- Closes the wiring hatch around a row of switchgear, leaving the breaker's toggle and the fuse in reach.
- All sizes from the hatch's centre; the wall's outer face is the depth datum.
- Hatch: 226 mm long, 124 mm high.
- Switchgear noses form a block 186 x 45 mm, centred, standing 16 mm out of the wall. The housings' shoulders lie 2 mm behind the wall's outer face, with live terminals above and below.
- M5 threads behind the wall at ±129 mm on the long axis.
- Free area on the wall: 300 x 165 mm.
- No test finger (12 mm) may reach a terminal. Hand pushes up to 50 N.
- Taken off only by an electrician, with a screwdriver.
- Damp kitchen air; 1,000 a year.

Everything the cover has to meet lies in one plane, so a flat plate is enough and no bend is needed. It is 1 mm stainless 304, laser cut, which suits damp air and matches the thin wall it lies on.

The plate is 276 x 140 mm. It laps the hatch by 25 mm at each end, where the two screws pass, and by 8 mm above and below. The window is 188 x 46 mm, so 1 mm remains at the ends of the nose block and 0.5 mm along its sides. A finger cannot enter there.

If a hand presses beside the window, the plate meets the plastic shoulders after 2 mm and bends no further. The screw holes are 7 mm for M5, so the plate can be shifted until its window sits evenly round the noses.

CAD program (CadQuery, mm):

```python
"""Breaker cover. Shows the modules' noses."""

import cadquery as cq

SKIN_T = 1
WINDOW = (188, 46)
HATCH = (226, 124)
HATCH_LAP = (25, 8)
HAT_SCREW_Y = 129
FLOAT = {5: 7, 6: 8}

window = (
    cq.Workplane("XY")
    .rect(*WINDOW)
    .extrude(SKIN_T)
    .edges("|Z")
    .fillet(0.5)
)

cover = (
    cq.Workplane("XY")
    .rect(*[size + 2 * lap for size, lap in zip(HATCH, HATCH_LAP)])
    .extrude(SKIN_T)
    .edges("|Z")
    .fillet(3)
    .cut(window)
    .cut(
        cq.Workplane("XY")
        .rarray(2 * HAT_SCREW_Y, 1, 2, 1)
        .circle(FLOAT[5] / 2)
        .extrude(SKIN_T)
    )
)

result = cover
```
